A motor-driven link runs down the outside of the wearer's thigh. Your part takes its push round to the front of the leg, through a soft pad. We need 400 a year.

Positions are from the link's centreline on its inner face. The link is flat, 38 mm wide and 5 thick, with four 4.5 mm holes in a 20 × 20 mm square on the centreline; M4 screws come through from outside. The pad is 90 mm wide, measured along the leg. Its outer face has a radius of 79 mm about a centre 48 mm forward of the centreline. A 38 mm strap, centred on the four holes, passes round the outside of your part and closes the cuff.

The thigh pushes fore and aft with up to 192 N, in line with that centre. The inner thigh must stay free for walking. Sweat collects under the pad, so let air reach it.

The push bends this part as a curved cantilever from the link. A strip of 6061, laser-cut and rolled, gives the shape without a mould.

It is 60 mm wide and 4.76 mm thick. Where it leaves the link, 81 mm from the line of the push, the stress is 192 × 81 / (60 × 4.76² / 6) = 69 MPa. That thickness also gives the four M4 screws their thread, so no nuts press into the leg.

A flat of 67 mm lies on the link and reaches forward to the pad's centre. From there the strip wraps 110 degrees at an inner radius of 79 mm, round the front of the thigh, and stops short of the inner side. Its last 10 mm narrows to 40 mm.

Four slots air the pad, a pair at 67 and a pair at 96 degrees, where the bending has fallen off. Each is 35 mm long round the strip and 6 mm wide, centred 23.5 mm from the strip's middle. Where the first pair begins, 47 mm from the line of the push, the stress is 192 × 47 / (48 × 4.76² / 6) = 50 MPa. They are cut in the flat and stretch slightly in rolling. Screw holes are drilled and tapped after forming, and the part is anodised.

The slots lie beside the 38 mm strap because it would cover round 35 mm vents in the strip's middle, with 1.5 mm to spare on each side. They clear the strap by 1.5 mm and leave 3.5 mm of metal at each edge.

CAD program (CadQuery, mm):

```python
"""Thigh shell.

The origin is at the strip's rear end, in the middle of its thickness: 19 mm behind the link's centreline and 2.38 mm in from the link's inner face.
x points forward, y along the leg and z outward, to the link.
"""

import cadquery as cq

LINK_W = 38
CUFF_R = 79
SHELL_T = 4.76
SHELL_W = 60
SHELL_WRAP = 110
CUFF_FRONT = 48
SHELL_VENT, SHELL_VENTS = (35, 6), (67, 96)  # slots, degrees round the shell, where its bending has fallen off
SHELL_VENT_Y = 23.5  # from the strip's middle: they clear the thigh strap
CUFF_SCREWS = [(x, y) for x in (-10, 10) for y in (-10, 10)]
SHELL_HOLES = [(LINK_W / 2 + y, x) for x, y in CUFF_SCREWS]

run, radius = LINK_W / 2 + CUFF_FRONT, CUFF_R + SHELL_T / 2


def rolled(part, turn):
    """Carries a part from the end of the flat round the shell, by that many degrees."""
    return part.rotate((run, 0, -radius), (run, 1, -radius), turn)


plate = cq.Workplane("XY").box(run, SHELL_W, SHELL_T, centered=(False, True, True))
wrap = (
    cq.Workplane("YZ", origin=(run, 0, 0))
    .rect(SHELL_W, SHELL_T)
    .revolve(SHELL_WRAP, (0, -radius), (1, -radius))
)
tip = (
    cq.Workplane("XY")
    .polyline([
        (run, -SHELL_W / 2),
        (run + 10, -SHELL_W / 2 + 10),
        (run + 10, SHELL_W / 2 - 10),
        (run, SHELL_W / 2),
    ])
    .close()
    .extrude(SHELL_T / 2, both=True)
)
shell = plate.union(wrap).union(rolled(tip, SHELL_WRAP))

holes = (
    cq.Workplane("XY")
    .pushPoints(SHELL_HOLES)
    .circle(4 / 2)
    .extrude(SHELL_T, both=True)
)
shell = shell.cut(holes)

# cut in the flat, and stretched by the rolling
slot = cq.Workplane("XY").slot2D(*SHELL_VENT).val()
sections = [
    slot.transformGeometry(cq.Matrix([[1 + z / radius, 0, 0, 0], [0, 1, 0, 0], [0, 0, 1, z]]))
    for z in (-SHELL_T, SHELL_T)
]
vent = cq.Workplane(obj=cq.Solid.makeLoft(sections, True))
for turn in SHELL_VENTS:
    for y in (-SHELL_VENT_Y, SHELL_VENT_Y):
        shell = shell.cut(rolled(vent.translate((run, y, 0)), turn))

result = shell
```
